Design the plain half of a small gearmotor's gear head. The motor swings a robot's arm.

Datum: the output axis (z) at the parting, z = 0. The DC motor lies along +x. The outside must stay within ±11.9 in y and z 11.9.
- Output shaft: 7.6 diameter, with a shoulder at z 8.95 that pushes outward with 14 N. Stall torque is 0.19 N m.
- Bevel pinion's bearing liner: 9.85 square with 2 mm corners, on the x axis from x 8.75 to 11.9. An ear at its front, 12 wide in y, 6 high and 0.85 thick, passes on the pinion's thrust toward +x.
- Ring gear: starts at x 14 and must not move forward; its flat is at z 10.5.
- Other half: 1.6 pegs, 2.5 long, at (-9.4, ±9.4); pilots for 1.4 x 12 screws at (0, ±9.4).
- Rear body: slides on from x 21, with catch windows at x 40.3, z 7.7 in both flanks. Its front edge slopes back from x 21 at y ±7 to x 23 at y ±5, and stays there between. Inside, it narrows to 20.9 wide and 20.9 high at x 42.
- Robot pins: 4.9 holes, 6.2 mouths, in both flanks at x ±8, z 8. The pins' 5.3 lips snap out behind a ledge 7 in from the flank.

100,000 a year.

This half is bearing housing, gearbox wall and building piece at once. ABS moulding can form all of that in one shot, and holds the gear positions well enough.

The shell is about 1.3 thick. A 10 mm boss stands inside it up to z 9, so the shaft runs in a 7.8 bore 2.9 long and its shoulder thrusts on the boss. A bulkhead 2.4 thick, ending at x 11.95, has a square recess, 9.9 wide, that keys the liner, and its front takes the thrust of the liner's ear. Two short ribs behind it stop the ring gear.

The four pin holes run in round bosses that join the shell's floor, so pulls on the robot's pins go into the whole wall.

Two posts take the pegs in six-sided holes, which a slightly large peg won't split. The screw heads sink to z 7.5, so that 12 mm screws reach well into the other half.

Two tongues, 1.2 thick, run back to x 42. Their 0.5 barbs snap into the body's windows, so the body needs no screws. As drawn, the tongues stand out to z 10.55, but at x 42 the body's inside is only at z 10.45, so they are 0.1 too high. From x 21 on, their outer edges must come down to z 10; the barbs end at z 8.8 and stay as they are.

CAD program (build123d, mm):

```python
"""Medium head back."""

import math
from functools import cache
from build123d import *

M = 8
PLAY = 0.1  # each face stands this far inside its module
BEAM_H = 7.8
HOLE_D, MOUTH_D, MOUTH_H = 4.9, 6.2, 0.8
SEAT = BEAM_H - MOUTH_H  # from a face to the ledge that a pin's lip catches behind
TUBE_D = 7.2
CORE_W = 5
SLIT = 1.2
DRAFT = 0.5
WALL = 1.3
LIP_D = 5.3
SIDE = 1.5 * M - PLAY
ROOM, BODY_ROOM = 10.55, 10.65
SEAM, SEAM_STEP, TAIL = 21, 2, 7.5 * M - PLAY
MEDIUM = dict(half=SIDE, can=25, back=6.5 * M - 0.4, seam=5, collar=23.58, bore=21.6)
COLLAR_TOP, COLLAR_FLOOR = 15.3, SIDE - 0.15  # for the other half only
MARK = 0.25  # depth of shallow recesses and outlines
CATCH, CATCH_Z = (3.4, 1.6), 3.2
SHAFT_D = 7.6
RUN = 0.2  # play on the diameter of a moulded bearing
BOSS_Z = 9
BOSS_D = 10
CARRIER_X = 12
CARRIER_H = 1.5
LINER_W = 9.85
LINER_R = 2
LINER_FIT = 0.05
BULKHEAD_W = 12.8
BULKHEAD_T = 2.4
RING_X = CARRIER_X + CARRIER_H + 0.5
TONGUE_Y, TONGUE_T, TONGUE_Z, TONGUE_END = 9.25, 1.2, 6, 42
BARB, BARB_X, BARB_L, BARB_Z, BARB_W = 0.5, 39, 2.4, 7.7, 2.2
PEG_D, PEG_L, PEG_PLAY, POST_D, POST_AT, WIDE_POST_X = 1.6, 2.5, 0.03, 4, 9.4, 15
HEAD_SCREW_D, HEAD_SCREW_L, HEAD_SCREW_Y, HEAD_SCREW_SEAT = 1.4, 12, 9.4, 7.5


def lean(depth):
    """How far a drafted wall leans over that depth."""
    return depth * math.tan(math.radians(DRAFT))


def both(*sizes):
    """The sizes with every choice of signs."""
    signed = [()]
    for size in sizes:
        signed = [(*s, v) for s in signed for v in ((-size, size) if size else (0,))]
    return signed


X, Y, Z = Vector(1, 0, 0), Vector(0, 1, 0), Vector(0, 0, 1)


def at(place, along=X, holes=Z):
    """A place with the piece's length along one way and its holes along another."""
    return Location(Plane(place, x_dir=along, z_dir=holes))


def facing(place, way):
    return Location(Plane(place, z_dir=way))


@cache
def side_hole(depth=SEAT):
    """From a face at Z = 0 downward, on one core pin."""
    with BuildPart() as tool:
        with BuildSketch(Plane.XZ):
            Polygon((0, 3 * PLAY), (MOUTH_D / 2 + 2 * lean(MOUTH_H), 3 * PLAY), (MOUTH_D / 2, -MOUTH_H), (HOLE_D / 2 + lean(depth - MOUTH_H) / 2, -MOUTH_H), (HOLE_D / 2 - lean(depth - MOUTH_H) / 2, -depth), (0, -depth), align=None)
        revolve(axis=Axis.Z)
    return tool.part


@cache
def pocket(length, width, depth):
    """A drafted pocket from a face at Z = 0 downward."""
    with BuildPart() as tool:
        with BuildSketch():
            RectangleRounded(length, width, min(0.4, width / 4))
        extrude(amount=-depth, taper=DRAFT)
    return tool.part


@cache
def lip_room(height):
    """A slot that rises from Z = 0 round the lips of a pin, which lies along Y at that height."""
    lip = LIP_D / 2 + PLAY
    with BuildPart() as tool:
        with BuildSketch(Plane.XZ):
            Polygon((-lip - lean(height), 0), (lip + lean(height), 0), (lip, height), (-lip, height), align=None)
            with Locations((0, height)):
                Circle(lip)
        extrude(amount=SLIT, both=True)
        with Locations(at((0, 0, 0), X, -Z)):
            add(pocket(M, SLIT + 2 * lean(height), height + M / 2), mode=Mode.INTERSECT)
    return tool.part


@cache
def taper(diameter, height):
    """A drafted round boss or core pin from Z = 0 upward."""
    with BuildPart() as tool:
        Cone(diameter / 2, diameter / 2 - lean(height), height, align=(Align.CENTER, Align.CENTER, Align.MIN))
    return tool.part


@cache
def peg(length):
    """Stands that far to both sides of a parting at Z = 0, with a lead-in."""
    with BuildPart() as part:
        Cylinder(PEG_D / 2, 2 * length)
        chamfer(part.edges().filter_by(GeomType.CIRCLE).sort_by(Axis.Z)[0], 0.3)
    return part.part


@cache
def peg_hole(depth):
    """Six-sided, so that a peg that comes out large doesn't split the post. Pegs only locate."""
    with BuildPart() as tool:
        with BuildSketch():
            RegularPolygon((PEG_D + PEG_PLAY) / 2, 6, major_radius=False)
        extrude(amount=depth, both=True)
    return tool.part


@cache
def cross_boss(reach, floor):
    """Holds a pin hole along Y: round below, running up to the floor of its shell."""
    with BuildPart() as boss:
        with BuildSketch(Plane.XZ):
            Circle(TUBE_D / 2 - 0.05)
            Polygon((0.05 - TUBE_D / 2, 0), (TUBE_D / 2 - 0.05, 0), (TUBE_D / 2, floor), (-TUBE_D / 2, floor), align=None)
        extrude(amount=reach)
        split(bisect_by=Plane((0, -reach, floor), z_dir=(0, 1, math.tan(math.radians(DRAFT)))))
    return boss.part


def seam_outline(size, start):
    """The white head seen along the output, from start to the stepped seam."""
    half, step = size["half"], size["seam"]
    edge = [(SEAM, half), (SEAM, step + SEAM_STEP), (SEAM + SEAM_STEP, step)]
    return [(start, half), (start, -half), *[(x, -y) for x, y in edge], *reversed(edge)]


def brow(front, top, radius):
    """A head half seen from the side: its front leans back and is rounded into its top."""
    with BuildSketch(Plane.XZ) as outline:
        Polygon((front, 0), (TAIL, 0), (TAIL, top), (front + 1.2 * lean(top), top), align=None)
        fillet(outline.vertices().group_by(Axis.Y)[-1].sort_by(Axis.X)[0], radius)
    return outline.sketch


def head_room(size):
    half = size["half"]
    with BuildPart() as room:
        with BuildSketch():
            with Locations((WALL - half, 0)):
                Rectangle(TAIL, 2 * (half - WALL - MARK if half > SIDE else BODY_ROOM), align=(Align.MIN, Align.CENTER))
        extrude(amount=ROOM, taper=DRAFT)
        extrude(brow(WALL - half + 0.02, ROOM, BEAM_H / 2 - WALL), amount=half, both=True, mode=Mode.INTERSECT)
        add(head_lip_rooms(size))
    return room.part


def head_lip_rooms(size):
    return [at((x, y, 0), X) * lip_room(M) for x, y in both(M, size["half"] - SEAT - SLIT / 2)]


def head_marks(size, output):
    """The shallow pocket between the pin holes of each flank, and on the other half also the catch marks beside the parting."""
    marks = [(0, M, M + 0.6, CORE_W - 0.4), *[(x, CATCH_Z, *CATCH) for x in (-M, M) if output]]
    return [at((x, y, z), X, Y * y) * pocket(length, width, MARK + lean(z)) for x, z, length, width in marks for y in (-size["half"], size["half"])]


def head_holes(size):
    return [facing((x, y, M), Y * y) for x, y in both(M, size["half"] - lean(M))]


size = MEDIUM
output = False

half = size["half"]
wide = half > SIDE
posts = [(-WIDE_POST_X if wide else -POST_AT, y) for y in (-POST_AT, POST_AT)]
with BuildPart() as part:
    with BuildSketch():
        Polygon(*seam_outline(size, -half), align=None)
    extrude(amount=SIDE, taper=DRAFT)
    extrude(brow(0.02 - half, SIDE, BEAM_H / 2), amount=half + 1, both=True, mode=Mode.INTERSECT)
    if output:
        with BuildSketch(Plane.XZ):
            Polygon((0, M), (size["collar"] / 2, M), (size["collar"] / 2 - lean(COLLAR_TOP - M), COLLAR_TOP), (0, COLLAR_TOP), align=None)
        revolve(axis=Axis.Z)  # a collar round the output, on the other half only
        with Locations((0, 0, COLLAR_FLOOR)):
            Cone(size["bore"] / 2, size["bore"] / 2 + lean(M), M, align=(Align.CENTER, Align.CENTER, Align.MIN), mode=Mode.SUBTRACT)
    add(head_marks(size, output), mode=Mode.SUBTRACT)
    add(head_room(size), mode=Mode.SUBTRACT)
    with BuildPart() as bosses:
        with Locations(*[at((x, y, M), X * y) for x, y in both(M, half - 0.4)]):
            add(cross_boss(SEAT - 0.4, ROOM - M + 0.4))
        with BuildSketch(Plane.XZ):
            with Locations((0.4 - half, 0)):
                RectangleRounded(TAIL, 2 * SIDE - 0.8, BEAM_H / 2 - 0.3, align=(Align.MIN, Align.CENTER))
        extrude(amount=half, both=True, mode=Mode.INTERSECT)
    with Locations((0, 0, BOSS_Z)):
        Cylinder(BOSS_D / 2, ROOM + PLAY - BOSS_Z, align=(Align.CENTER, Align.CENTER, Align.MIN))
    with BuildPart() as bulkhead:  # holds the liner that bears the bevel pinion
        with BuildSketch(Plane.XY.offset(ROOM + PLAY)):
            with Locations((CARRIER_X - PLAY / 2, 0)):
                Rectangle(BULKHEAD_T, BULKHEAD_W, align=(Align.MAX, Align.CENTER))
        extrude(amount=-ROOM - PLAY, taper=DRAFT)
        with BuildSketch(Plane.YZ):
            RectangleRounded(LINER_W + LINER_FIT, LINER_W + LINER_FIT, LINER_R)
        extrude(amount=CARRIER_X, mode=Mode.SUBTRACT)
        add(head_lip_rooms(size), mode=Mode.SUBTRACT)
    with Locations(*[((CARRIER_X + RING_X) / 2 - 0.25, y, ROOM + PLAY) for y in (-3, 3)]):
        add(pocket(RING_X - CARRIER_X + 0.3, 1.6, 2.4))  # stops the ring gear
    with Locations(*[at((x, y, ROOM if wide else M - 2), X, -Z) for x, y in posts]):
        add(taper(POST_D, ROOM if wide else M - 2))
    if wide:
        with Locations(*[((SEAM + RING_X) / 2 - 0.5, y, ROOM + PLAY) for y in (-BODY_ROOM - 0.3, BODY_ROOM + 0.3)]):
            add(pocket(SEAM - RING_X + 0.6, WALL, ROOM + PLAY))
        with Locations(*[at((-2 * M, y, ROOM), X, -Z) for y in (-2 * M, 2 * M)]):
            add(taper(TUBE_D - 0.4, ROOM - SIDE + SEAT))
        with Locations(*[(-2 * M, y, SIDE) for y in (-2 * M, 2 * M)]):
            add(side_hole(SEAT + PLAY), mode=Mode.SUBTRACT)
    for side in (-1, 1):
        outer = TONGUE_Y + TONGUE_T
        with BuildSketch(Plane.XY.offset(ROOM)):
            Polygon(*[(x, side * y) for x, y in ((RING_X, TONGUE_Y), (TONGUE_END, TONGUE_Y), (TONGUE_END, outer), (SEAM - 0.3, outer), (SEAM - 0.3, outer + 0.6), (RING_X, outer + 0.6))][::side], align=None)
        extrude(amount=TONGUE_Z - ROOM, taper=DRAFT)
        with BuildSketch(Plane.XY.offset(BARB_Z)):
            Polygon(*[(x, side * y) for x, y in ((BARB_X, outer - 0.3), (BARB_X + BARB_L, outer - 0.3), (BARB_X + BARB_L, outer - 0.1), (BARB_X + 0.5, outer + BARB), (BARB_X, outer + BARB))][::side], align=None)
        extrude(amount=BARB_W / 2, both=True)
    with Locations(*head_holes(size)):
        add(side_hole(SEAT + PLAY), mode=Mode.SUBTRACT)
    with Locations((0, 0, ROOM)):
        Cylinder((SHAFT_D + RUN) / 2, M / 2, mode=Mode.SUBTRACT)
    with Locations(*both(0, HEAD_SCREW_Y)):
        Cone(1.7, 1.7 + lean(ROOM), ROOM, align=(Align.CENTER, Align.CENTER, Align.MIN))
        if output:
            add(taper(0.8 * HEAD_SCREW_D + 0.03, HEAD_SCREW_L - HEAD_SCREW_SEAT + 0.8), mode=Mode.SUBTRACT)
        else:
            with Locations((0, 0, HEAD_SCREW_SEAT - WALL)):
                Cone(2.35, 2.4, ROOM - HEAD_SCREW_SEAT + WALL, align=(Align.CENTER, Align.CENTER, Align.MIN))
            add(taper(HEAD_SCREW_D + 0.25, HEAD_SCREW_SEAT), mode=Mode.SUBTRACT)
            with Locations(at((0, 0, SIDE), X, -Z)):
                add(taper(2.95, SIDE - HEAD_SCREW_SEAT), mode=Mode.SUBTRACT)
    with Locations(*posts):
        if output:
            add(peg(PEG_L))
        else:
            add(peg_hole(PEG_L + 0.3), mode=Mode.SUBTRACT)

result = part.part
```
